Air above this piston pulls a gripper shut; a light spring below it opens the gripper again. Datum: its top face, where a 15 mm washer rests.
- Cylinder: 20 mm honed bore, 8 bar above, open air below. Stroke 10.8 mm.
- Rod: 8 mm, on the air side; its 4.98 mm pilot reaches 3 mm below the datum, tapped M3 from its end.
- Ring magnet, 18 x 12 x 3 mm, held just under the washer.
- Spring: 11.6 mm outside, up to 12.2 mm when compressed, tolerance included. Its upper end bears 5 mm below the datum.
- End of stroke: the piston lands on a flat ring, 13 to 16.4 mm in diameter, which lies 22.8 mm below the datum when the piston is up.
- The spring has only 14 N left at the top. Side load 92 N.
- 2,000 a year.

With 14 N to return on, drag decides the seal: a 20 × 14 mm lip seal rather than an O-ring. A split acetal ring, 2.5 mm wide, takes the side load, and the aluminium is turned to 19.6 mm so that it never rubs the bore.

The length follows from the stop: 22.8 − 10.8 = 12 mm. Into that go a 3.2 mm hub for the magnet, the guide groove, the seal groove and lands of at least 1 mm. The washer closes on the hub and shuts the magnet in with 0.2 mm of play.

The spring pocket is 12.4 mm wide and 7 mm deep, and leaves 0.8 mm under the seal groove. Held on the stop with 211 N, it sees about 6 MPa there.

An M3 screw from below pulls the piston onto the rod. A small O-ring round the pilot keeps air out of the screw hole. Turned 6061-T6, anodised, is light, which softens the landing.

CAD program (FreeCAD, mm):

```python
"""Piston. Origin on the top of the magnet's hub; the skirt holds the spring and ends the closing stroke."""

from math import asin, degrees, radians, tan

import FreeCAD as App
import Part
from FreeCAD import Vector

LEAD_IN = 0.3
EDGE_BREAK = 0.15
BORE_D = 20
COVER_TOP = 47.5
RING_Z = 2
PIVOT_X = 13.7
SCREW_HOLE_D = 3.4
STROKE = 9
ARM = 12.3
PILOT_D = 5
PILOT_DEPTH = 3.2
PISTON_D, PISTON_LAND, SPRING_POCKET = 19.6, 1, 7
GUIDE_BORE = 17
GUIDE_GROOVE_W = 2.6
MAGNET_BORE = 12
MAGNET_H = 3
MAGNET_PLAY = 0.2
WASHER_T = 1.2
BUMPER_T = 1
COVER_H = 13.5
CAP_H = 6
RING_T = 1
SPRING_SEAT_D = 12.4
PISTON_GROOVE_D = 14
CUP_GROOVE_W = 3
GLAND_D = 6.6
GLAND_DEPTH = 1.3
SWING = degrees(asin(STROKE / 2 / ARM))
PISTON_STROKE = 2 * PIVOT_X * tan(radians(SWING))
COVER_Z = COVER_TOP - COVER_H
ROD_Z = COVER_Z - BUMPER_T
PISTON_Z = ROD_Z - WASHER_T
CAP_Z = RING_Z + RING_T
MAGNET_HUB_H = MAGNET_H + MAGNET_PLAY  # the washer is clamped on the hub and only shuts the magnet in
PISTON_L = PISTON_Z - PISTON_STROKE - CAP_Z - CAP_H
DOWN = Vector(0, 0, -1)
UP = Vector(0, 0, 1)


def turned(corners):
    """Revolves the half section (radius, z) about Z."""
    points = [Vector(x, 0, z) for x, z in corners]
    face = Part.Face(Part.makePolygon(points + points[:1]))
    return face.revolve(Vector(0, 0, 0), UP, 360)


def chamfered(mouth, direction, d, depth, lead=LEAD_IN):
    """A hole with a lead-in at the mouth."""
    hole = Part.makeCylinder(d / 2, depth, mouth, direction)
    return hole.fuse(Part.makeCone(d / 2 + lead, d / 2, lead, mouth, direction))


def groove(inner_d, outer_d, z, width):
    """A seal groove, centred on z."""
    return turned([(inner_d / 2, z - width / 2), (outer_d / 2, z - width / 2), (outer_d / 2, z + width / 2), (inner_d / 2, z + width / 2)])


GUIDE_Z = -MAGNET_HUB_H - PISTON_LAND - GUIDE_GROOVE_W / 2
PISTON_SEAL_Z = GUIDE_Z - GUIDE_GROOVE_W / 2 - PISTON_LAND - CUP_GROOVE_W / 2

r, hub = PISTON_D / 2, (MAGNET_BORE - MAGNET_PLAY) / 2
piston = turned([(0, -PISTON_L), (r - LEAD_IN, -PISTON_L), (r, LEAD_IN - PISTON_L), (r, -MAGNET_HUB_H - LEAD_IN), (r - LEAD_IN, -MAGNET_HUB_H),
                 (hub, -MAGNET_HUB_H), (hub, -LEAD_IN), (hub - LEAD_IN, 0), (0, 0)])
piston = piston.cut(groove(GUIDE_BORE, BORE_D, GUIDE_Z, GUIDE_GROOVE_W))
piston = piston.cut(groove(PISTON_GROOVE_D, BORE_D, PISTON_SEAL_Z, CUP_GROOVE_W))
# Seat for the rod's pilot with its seal, screw hole and spring pocket
top = Vector(0, 0, 0)
piston = piston.cut(chamfered(top, DOWN, GLAND_D, GLAND_DEPTH, EDGE_BREAK))
piston = piston.cut(Part.makeCylinder(PILOT_D / 2, PILOT_DEPTH, top, DOWN))
piston = piston.cut(Part.makeCylinder(SCREW_HOLE_D / 2, PISTON_L, top, DOWN))
piston = piston.cut(chamfered(Vector(0, 0, -PISTON_L), UP, SPRING_SEAT_D, SPRING_POCKET))

result = piston.removeSplitter()
Part.show(result)
```
